A grease pump vents its line by itself through this sliding valve, which rests on a ledge round a 9 mm hole in a 12 H7 bore and is lifted by 35 bar from below. It must then shut off a 4 mm vent port, centred 14.5 mm above the ledge, by sealing against a flat plug face at that same height, 11.5 mm across with openings up to 8.4 mm across, and must drop 2.5 mm to uncover it again. It also carries the delivery valve, a 7 mm ball under a spring 5.2 mm outside and 13 long that ends 23 mm above the ledge, and it seats a like spring from below, which ends 2.35 mm above the ledge; 2,000 are made a year.

Length follows from the lift: 14.5 less 2.5 leaves 12 mm. The outside is 11.96 mm, so it slides with 0.04 mm of play, and the long skirt keeps leakage small.

The upper end is a cup 9 mm inside, which gives the ball room and leaves a rim that lies outside the plug's openings. With equal pressure in chamber and line, the net lift is 3.5 x (112 - 64) = 170 N. On the rim's 38 mm² that is 4.5 MPa, more than the 3.5 MPa it has to hold back.

The ball's seat is the edge of a 4 mm hole, 4.5 mm above the lower end; ball and spring then just fill the height to the spring's stop. Below, a 5.8 mm recess holds the other spring, with a cone to lead it in during blind assembly. The piece is free-cutting brass, soft enough for the seat to be coined by its ball. Skirt, rim and seat are turned in one chucking, so they run true.

CAD program (FreeCAD, mm):

```python
"""Shuttle."""

import math

import FreeCAD as App
import Part
from FreeCAD import Vector

M10X1 = {"d": 10, "pitch": 1, "core": 9}
BALL_D = 7
SEAT_D = 4
GALLERY_D = 5.5
SUCTION_Z = 103
SHUTTLE_D = 11.96
SHUTTLE_L = 12
SHUTTLE_FLOOR = 4.5
SHUTTLE_Z = 118.5
BALL_ROOM = M10X1["core"]
RECESS_D = 5.8


def nest(hole):
    """From the rim of a seat or spring to the middle of the ball that lies in it."""
    return math.sqrt(BALL_D**2 - hole**2) / 2


# suction opens at 0.1 bar; delivery, with the shuttle up, at 0.4
CHECK_SPRING = {"wire": 0.35, "outer": 5.2, "coils": 16, "free": 16.2, "fitted": 13}


def perch(spring, seat=SEAT_D):
    """From a valve's seat, over its ball, to the near end of its spring."""
    return nest(seat) + nest(spring["outer"] - 2 * spring["wire"])


SHUTTLE_RECESS = SUCTION_Z + perch(CHECK_SPRING, GALLERY_D) + CHECK_SPRING["fitted"] - SHUTTLE_Z
FUNNEL_L = (BALL_ROOM - RECESS_D) / 2

shuttle = Part.makeCylinder(SHUTTLE_D / 2, SHUTTLE_L)
shuttle = shuttle.makeChamfer(0.3, [e for e in shuttle.Edges if isinstance(e.Curve, Part.Circle)])
shuttle = shuttle.cut(Part.makeCylinder(SEAT_D / 2, SHUTTLE_L))
shuttle = shuttle.cut(Part.makeCylinder(RECESS_D / 2, SHUTTLE_RECESS))
# leads the suction ball's spring into its recess
shuttle = shuttle.cut(Part.makeCone(BALL_ROOM / 2, RECESS_D / 2, FUNNEL_L))
shuttle = shuttle.cut(Part.makeCylinder(BALL_ROOM / 2, SHUTTLE_L, Vector(0, 0, SHUTTLE_FLOOR)))

result = shuttle
Part.show(result)
```
